This piece closes the top, the right side and the upper left edge of a laboratory pump box that stands from 3 to 283 mm above the bench; 150 are needed a year. Measured from the front panel's left edge, its front face and the bench, it runs flush with the 186 mm wide panel from depth 8 to 215, slides down over chassis ears whose outer faces stand at 2.4 and 183.6 mm and over a rear wall 280.5 mm high, and meets a separate flat left side, made to the same thickness, along a level seam at 258 mm. Six M3 nuts, which float 0.4 mm each way, hold its right side at (depth, height) 40, 15.5; 185.5, 15.5; 200.5, 64; 200.5, 147; 200.5, 230 and, on a bracket at 183.8 mm, 21, 147; it sees splashes and handling, and nothing may stand out from its sides.

Between the panel's edge and the ears there are 2.4 mm. I use 1.9 mm sheet, which leaves 0.5 mm a side for bend errors and paint, 0.3 mm at the bracket and 0.6 mm over the rear wall. Aluminium 5052 bends and welds well and is light.

One laser-cut blank gives the right side, the top and a 25 mm strip on the left, with two bends of 1.9 mm inside radius. Stopping at the seam keeps the left leg short, so the brake can reach both bends; a full 280 mm leg over a 186 mm top would run into the tooling. The flat left side is then butt-welded on and the seam ground flush.

The six holes are 4.2 mm, countersunk to 6.72 mm so that M3 heads lie flush. Countersunk heads allow no sideways play, and the floating nuts make up for it. I countersink after welding, then powder coat against splashes.

The model, in CadQuery:

```python
"""Cover."""

import cadquery as cq

BOX_W, BOX_D, BOX_H, FOOT_H = 186, 215, 280, 3
BOX_TOP = FOOT_H + BOX_H
PANEL_T = 8
SHEET_T, BEND_R = 1.9, 1.9
LOW_SCREWS = [(40, 15.5), (185.5, 15.5)]  # cover screws (y, z), alike on both sides
REAR_SCREWS = [(200.5, 147 + k * 83) for k in (-1, 0, 1)]
MID_SCREW = (21, 147)
SEAM_Z = BOX_TOP - 25  # the left side is butt-welded on here and ground flush inside and out: the brake can't fold so deep a U
COVER_HOLE = 4.2
SINK_M3 = 6.72

SIDE_NUTS = LOW_SCREWS + REAR_SCREWS
COVER_SCREWS = [*SIDE_NUTS, MID_SCREW]

part = (
    cq.Workplane("XZ", origin=(0, PANEL_T, 0))
    .polyline([
        (0, SEAM_Z),
        (0, BOX_TOP),
        (BOX_W, BOX_TOP),
        (BOX_W, FOOT_H),
        (BOX_W - SHEET_T, FOOT_H),
        (BOX_W - SHEET_T, BOX_TOP - SHEET_T),
        (SHEET_T, BOX_TOP - SHEET_T),
        (SHEET_T, SEAM_Z),
    ])
    .close()
    .extrude -(0) if False else
    cq.Workplane("XZ", origin=(0, PANEL_T, 0))
    .polyline([
        (0, SEAM_Z),
        (0, BOX_TOP),
        (BOX_W, BOX_TOP),
        (BOX_W, FOOT_H),
        (BOX_W - SHEET_T, FOOT_H),
        (BOX_W - SHEET_T, BOX_TOP - SHEET_T),
        (SHEET_T, BOX_TOP - SHEET_T),
        (SHEET_T, SEAM_Z),
    ])
    .close()
    .extrude(-(BOX_D - PANEL_T))
    .edges("|Y and >>Z[-2]").fillet(BEND_R)
    .edges("|Y and >Z").fillet(BEND_R + SHEET_T)
)

result = (
    part.copyWorkplane(cq.Workplane("YZ", origin=(BOX_W, 0, 0)))
    .pushPoints(COVER_SCREWS)
    .cskHole(COVER_HOLE, SINK_M3, 90)
)
```
